A robot's floor track has seven ties, 840 a year, which hold two rail beams parallel and carry the rack's bed and the covers, indoors and dry. Measured from the track's centre line, and from the tie's middle along the track, they meet: beams by M12 screws at 490 and 580 mm on both sides, 30 either way, and a 14 mm dowel at 580 on both sides; the rack bed at 340 left, by an M10 screw 30 one way and a 14 mm dowel 30 the other; cover ribs by M8 at 1,020 and 1,080 on both sides; a connector panel by M8 at 730 and 870 right; floor pans by M5 at 260 left and 430 right, 30 either way; a trough by M5 at 800 right. On the two end ties, the outer row of M12 screws holds no beam but the end member that carries the travel buffer. The beams stand on their own feet, 32 mm above the floor, 8 of which stay free, and the rack pushes a tie along the track with up to 2.5 kN.

The tie carries the light covers and the rack's sideways force, but not the robot's weight, so flat S235 bar sawn to length and drilled is enough, with its dowel holes reamed at assembly. A buffer's push enters an end tie beside the beams, and so doesn't bend it between them. It is 120 wide, 20 thick and 2,200 long.

- **Thickness:** 20 mm gives the M12 threads 1.67 diameters and leaves 12 mm above the floor.
- **Width:** the screws stand 30 mm either side of the middle, which leaves 30 mm to each edge.
- **Strength:** with the beams at 535 mm as supports, 2.5 kN at 340 mm bends the bar with 2.5 x 195 x 875 / 1,070 = 399 N m. Through the two bed holes that is about 10 MPa.
- **Length:** the bar ends 20 mm past the outermost rib screw.

All seven ties have every hole, though some stay empty. One drilling set-up then serves all 840, and no tie can be fitted in the wrong place. It drills the dowel holes to 12 mm only, though they are drawn at 14. That leaves 1 mm a side to clean up, and a beam can shift 0.75 mm on its screws while it is set. Once beams and rack bed are screwed down parallel, each hole that takes a dowel is opened and reamed to 14 H7 through both parts together.

CAD program (CadQuery, mm):

```python
"""Cross plate, the tie: x runs along the track and y to the right of one who looks against x, both from the tie's middle; z = 0 is its underside, 12 above the floor. The dowel holes are drawn as reamed."""

import cadquery as cq

DOWEL = 14


def grid(xs, ys):
    return [(x, y) for x in xs for y in ys]


def both(*sizes, about=0):
    return [about + way * size for size in sizes for way in (-1, 1)]


TIE_WIDTH, TIE_LENGTH, TIE_BOTTOM, TIE_TOP, TIE_HOLE_X = 120, 2200, 12, 32, 30
RIB_FOOT_Y = (1020, 1080)
RAIL_Y = 535
BEAM_HOLE_Y = 45
PAN_SCREW_Y = (-260, 430)
TROUGH_Y = 800
PANEL_HOLE_Y = (730, 870)
BED_HOLE_Y = -340


t = TIE_TOP - TIE_BOTTOM
result = (
    cq.Workplane("XY")
    .box(TIE_WIDTH, TIE_LENGTH, t, centered=(True, True, False))
    .faces(">Z")
    .workplane(origin=(0, 0, 0))
    .pushPoints(grid(both(TIE_HOLE_X), both(*both(BEAM_HOLE_Y, about=RAIL_Y))))
    .hole(12)
    .pushPoints(grid([0], both(RAIL_Y + BEAM_HOLE_Y)) + [(TIE_HOLE_X, BED_HOLE_Y)])
    .hole(DOWEL)
    .pushPoints(grid([0], both(*RIB_FOOT_Y) + list(PANEL_HOLE_Y)))
    .hole(8)
    .pushPoints([(-TIE_HOLE_X, BED_HOLE_Y)])
    .hole(10)
    .pushPoints(grid(both(TIE_HOLE_X), PAN_SCREW_Y) + [(0, TROUGH_Y)])
    .hole(5)
)
```
